This block holds the upper end of the knee's ball screw. Datum: screw axis, underside z = 0, x forward.

- Thrust: 3.39 kN either way, through two bearings of 22 mm outside diameter, together 14.00 high, entering from below. A 4 mm cap closes them, with M4 screws at (±12.5, ±10).
- Above them: a 16 mm locknut, then a 20 mm coupling from z = 23. Its set screw at z = 27 must be reached from either side.
- Motor mount on top, z = 35: 25.97 mm spigot, 2 deep; M4 at (-24, -10) and (24, 10).
- Side plates at y = ±16: M4 at (x, z) = (21, 6), (21, 19), (-23, 19); 5 mm dowel at (-23, 7).
- Front wall at x = 28: M4 at z = 14 and 28. Thigh socket's face at x = -30.

It works inside a dry, closed housing. We need 100 a year.

The thrust has to pass from bearings to housing without play. I mill the block from 7075-T6, 58 × 32 × 35 mm, filling the space between its neighbours.

The bearing seat is 22 mm across and 13.98 deep, 0.02 less than the pair, so the cap nips the outer rings as it seats. Above it stands a 3 mm shoulder with an 18 mm hole that clears the locknut. In shear it sees 3,390 / (π × 22 × 3) = 16 MPa. Downward thrust goes to the four cap screws, 850 N each, in threads 9.1 mm deep.

From the top, a 26 mm bore gives the coupling room and centres the motor mount. It leaves 3 mm of wall at each side. A 12 mm cross hole at z = 26 goes right through, so the key reaches the set screw from either side.

The model, in OpenSCAD:

```openscad
/*
Bearing block. The screw axis stands at x = 64, y = 0, so x on the solid is 64 more than in the brief;
only CAP_SCREWS and MOUNT_SCREWS are listed from the axis, as there. The underside is at z = 0.
*/

$fn = 96;

LEFT = -1;
RIGHT = 1;
SCREW_X = 64;
ROOM_X = 34;
BED_X = 92;
HALF_IN = 16;
BLOCK_H = 35;
THRUST_SEAT = 13.98;    // 0.02 less than the pair of bearings, which the seated cap nips
PIN_SEAT = 4.98;        // undersize reamer for pressed dowels
CAP_SCREWS = [for (x = [-12.5, 12.5], y = [-10, 10]) [x, y]];
MOUNT_SCREWS = [[-24, -10], [24, 10]];
BLOCK_SCREWS = [[85, 6], [85, 19]];
SPINE_SCREWS = [[0, 14], [0, 28]];
BLOCK_END_SCREW = [41, 19];
BLOCK_DOWEL = [41, 7];
PITCH = 0.7;            // M4
eps = 0.01;


// A hole down from z = 0, revolved from steps of [diameter, z] that end on the axis
module hole(steps) {
    rotate_extrude()
        polygon(concat(
            [[0, eps], [steps[0][0] / 2, eps]],
            [for (s = steps) [s[0] / 2, s[1]]]
        ));
}

function drill_point(d, depth) = [[d, -depth], [0, -depth - d / 2 * tan(20)]];

module tapped(d, depth) {
    core = d - PITCH;
    hole(concat([[d, 0], [d, -depth], [core, -depth]],
                drill_point(core, depth + 2.5 * PITCH)));
}

module reamed(d, depth, lead = 0.4) {
    core = round((d - 0.3) * 10) / 10;
    hole(concat([[d + 2 * lead, 0], [d, -lead], [d, -depth], [core, -depth]],
                drill_point(core, depth + 1)));
}

// Carries the screw's two thrust bearings
module bearing_block() {
    difference() {
        translate([ROOM_X, -HALF_IN, 0])
            cube([BED_X - ROOM_X, 2 * HALF_IN, BLOCK_H]);

        translate([SCREW_X, 0, 0]) {
            rotate([180, 0, 0])
                hole([[22.8, 0], [22, -0.4], [22, -THRUST_SEAT], [18, -THRUST_SEAT],
                      [18, -17 - eps], [0, -17 - eps]]);
            translate([0, 0, BLOCK_H])
                hole([[26.8, 0], [26, -0.4], [26, 17 - BLOCK_H], [0, 17 - BLOCK_H]]);

            for (p = CAP_SCREWS)
                translate([p[0], p[1], 0]) rotate([180, 0, 0]) tapped(4, 9.1);
            for (p = MOUNT_SCREWS)
                translate([p[0], p[1], BLOCK_H]) tapped(4, 7.5);

            // the key's way to the coupling
            translate([0, 0, 26]) rotate([90, 0, 0])
                cylinder(d = 12, h = 2 * HALF_IN + 2 * eps, center = true);
        }

        for (side = [LEFT, RIGHT]) {
            for (p = concat(BLOCK_SCREWS, [BLOCK_END_SCREW]))
                translate([p[0], side * HALF_IN, p[1]]) rotate([-90 * side, 0, 0])
                    tapped(4, 7.5);
            translate([BLOCK_DOWEL[0], side * HALF_IN, BLOCK_DOWEL[1]]) rotate([-90 * side, 0, 0])
                reamed(PIN_SEAT, 6.5);
        }
    }
}


difference() {
    bearing_block();
    for (p = SPINE_SCREWS)
        translate([BED_X, p[0], p[1]]) rotate([0, 90, 0]) tapped(4, 8.5);
}
```
